This cap closes the upper end of a 50 ±0.5 mm quartz tube that works at 0.013 mbar or 0.2 bar of gas, and 300 are needed a year. Taking the tube's end as datum and measuring down the tube, a 1 mm PTFE pad lies on the end, a collar 88 mm across has its face at 4 mm with a 60.4 bore and three M5 threads on a 76 mm circle, and the first of two silicone rings of 5 mm cord is to be wedged inward at 11.5 mm, against a spacer whose 45 degree cone runs from 4.1 mm beyond the ring's middle, at 51.2 bore, to 1 mm beyond it. A gas stem with a 12 mm spigot is welded in on the axis, a wire hook with legs 9 mm either side of it is welded inside, and vacuum presses the cap onto the tube with 196 N.

Every working face here is round and shares one axis, so the cap is turned in one piece. 304 welds to the stem and hook and stays clean under vacuum.

A nose, 60.2 across, enters the collar with 0.1 mm clear all round and ends in a 45 degree cone that mirrors the spacer's. Tightening the screws drives the ring inward onto the tube. A shoulder 66 across then meets the collar's face, so machined lengths set the squeeze, whatever the fitter's torque. Outside the shoulder the flanges stay 2 mm apart.

The bore is 51.2, which still clears a 50.5 tube by 0.35 mm a side. The floor is 4 mm thick. Under vacuum a plain disc of that size sees 1.24 × 0.1 × (25/4)² = 5 MPa, and the stem's hole roughly doubles it, so there is plenty in hand. The flange is 7 thick, with three 5.5 mm holes for the M5 screws.

The model, in CadQuery:

```python
"""Top cap, drawn from its outer face at z = 0 toward the tube, whose end lies at z = 5."""

import math
import cadquery as cq

CLEAR = {3: 3.4, 4: 4.5, 5: 5.5, 6: 6.6}  # clearance holes
EDGE = 0.5
FLANGE_D, FLANGE_T, FLANGE_GAP, FLANGE_PCD = 88, 7, 2, 76
CAP_FLOOR = 4
STOP_D = 66
COUPLING_BORE, SEAL_BORE = 51.2, 60.4  # quick coupling for a furnace tube of 50 +-0.5; the rings lie free until the screws are tight
ORINGS = (16.5, 26.5)
WEDGE_IN, WEDGE_OUT = 4.1, 1  # half widths of a gland, whose 45 degree cones squeeze the ring by 22% and which it fills to 80%
SPIGOT_D = 12


def polar(radius, angle):
    return radius * math.cos(math.radians(angle)), radius * math.sin(math.radians(angle))


FLANGE_SPOTS = [polar(FLANGE_PCD / 2, 90 + 120 * k) for k in range(3)]


def wedge(ring, way, outside):
    """One cone of the gland round an O-ring, from the bore outward."""
    bore = COUPLING_BORE / 2
    return [(bore, ring + way * WEDGE_IN), (bore + WEDGE_IN - WEDGE_OUT, ring + way * WEDGE_OUT), (outside, ring + way * WEDGE_OUT)]


hole = CLEAR[5]

nose, stop, rim = SEAL_BORE / 2 - 0.1, FLANGE_T + FLANGE_GAP, FLANGE_D / 2
inside = [(SPIGOT_D / 2 + EDGE, 0), (SPIGOT_D / 2, EDGE), (SPIGOT_D / 2, CAP_FLOOR), (COUPLING_BORE / 2, CAP_FLOOR), *wedge(ORINGS[0], -1, nose)]
outside = [
    (nose, stop),
    (STOP_D / 2, stop),
    (STOP_D / 2, FLANGE_T),
    (rim - EDGE, FLANGE_T),
    (rim, FLANGE_T - EDGE),
    (rim, EDGE),
    (rim - EDGE, 0),
]
cap = cq.Workplane("XZ").polyline([*inside, *outside]).close().revolve(360, (0, 0), (0, 1))
holes = cq.Workplane("XY").pushPoints(FLANGE_SPOTS).circle(hole / 2).extrude(FLANGE_T)

result = cap.cut(holes)
```
